A bare metal bracket is bolted flat to the outside of a plastic battery box, right over a live contact. Keep the two apart.

Datum: the axis of the M4 bolt that holds the bracket.
- The bracket is 10 mm wide with a round end, which lies 15 mm inboard of the bolt. Outboard it runs on past the box.
- The contact is a rivet flush with the box's face, up to 6 mm across, 11 mm inboard and 2.5 mm below the bolt's axis.
- The box's wall ends 7 mm outboard of the bolt.
- Foam stuck to the wall reaches up to 5.6 mm below the bolt's axis.
- 6 V. The bolt clamps whatever lies between, and must not work loose. Its head is inside the box, its nut outside on the bracket.
- It has to stay in place when the bracket is taken off and put back.

40 a year.

At 6 V almost any film insulates. What matters is that it stays put and doesn't creep under the bolt. Clear PET, 0.5 mm thick, is stiff enough for both, and the contact stays visible through it.

The outline follows the bracket with a margin: 11 mm wide against 10, with a round inner end 15.5 mm from the bolt against 15. The bracket's edge therefore never overhangs the film where the contact lies. Half of 11 mm also just fits above the foam.

Outboard it ends 7.5 mm from the bolt, just past the wall, so the total length is 23 mm. A 4.2 mm hole puts it on the bracket's own bolt, which holds it without glue. With the nut and the bracket off, the bolt stays in the wall and the film hangs on it, its lower edge resting on the foam.

It is a flat profile cut from film, with no bend.

The model, in CadQuery:

```python
"""Strip insulator. Keeps an end strip off the live rivet of the cell contact behind it."""

import cadquery as cq

PITCH = 10
STRIP_HOLE = 4.2
SHIM_L, SHIM_W, SHIM_T = 23, 11, 0.5
SHIM_END = PITCH + SHIM_W / 2  # from its bolt to its inner end

shim = (
    cq.Workplane("XY")
    .pushPoints([(SHIM_L / 2 - SHIM_END, 0)])
    .slot2D(SHIM_L, SHIM_W)
    .moveTo(0, 0)
    .circle(STRIP_HOLE / 2)
    .extrude(SHIM_T)
)

result = shim
```
